On each of a mower's six track wheels, something has to pass the clamping force from the beam's wall to the wheel bearing's inner ring. The gap is 37 mm long, measured from the ring's face to the wall. A fixed 19.8 mm shank runs through it and ends 0.3 mm short of the wall. The inner ring is 28.6 mm across, and beyond that diameter come the seal and the turning outer ring, which must not be touched. The bearing is a 6204: the corner of its 20 mm bore is rounded, which takes 1 to 1.5 mm off the ring's flat face all round. An M10 bolt clamps the stack with about 20 kN. It passes the beam's wall through an 11 mm hole, at the two front wheels through a long slot of that width. Expect mud and water. The yearly need is 6,000.

A plain sleeve does the job: turned from S235 bright bar, then zinc plated against the wet. Its length equals the 37 mm gap, so it stands 0.3 mm proud of the shank and takes the clamping force before the shank's end does.

The outside is 26 mm, which keeps 1.3 mm inside the edge of the inner ring and well away from the seal. The bore is 20.25 mm, loose enough on the 19.8 mm shank to slide on after plating. Outer edges are chamfered only 0.2 mm, leaving an end face of 193 mm²; 20 kN on that is 104 MPa at the beam's wall, below the 235 MPa at which the steel yields. At the two front wheels the slot leaves 131 mm² of it and 152 MPa. The bearing sets the size: with a 1.5 mm corner on the ring, contact runs from 23 to 25.6 mm diameter, 99 mm², and the pressure is 202 MPa. A 25 mm outside with 0.5 mm chamfers would touch the ring only from 22 to 24 mm diameter at best, 72 mm², and 277 MPa would make the sleeve's end yield and the bolt lose clamping force. Both ends are alike, so it cannot be fitted the wrong way round.

The model, in CadQuery:

```python
"""Axle spacer."""

import cadquery as cq

BEARING_W = 14
BEAM_T = 3
BEAM_W = 108
AXLE_L = BEAM_W - 2 * BEAM_T
SPACER_D = 26  # reaches well past the rounded corner of the bearing's inner ring
SPACER_BORE = 20.25
SPACER_L = AXLE_L / 2 - BEARING_W
edge = 0.2  # small, to keep the end face wide

result = (
    cq.Workplane("XY")
    .circle(SPACER_D / 2)
    .extrude(SPACER_L)
    .faces("<Z or >Z")
    .edges()
    .chamfer(edge)
    .faces(">Z")
    .workplane()
    .hole(SPACER_BORE)
)
```
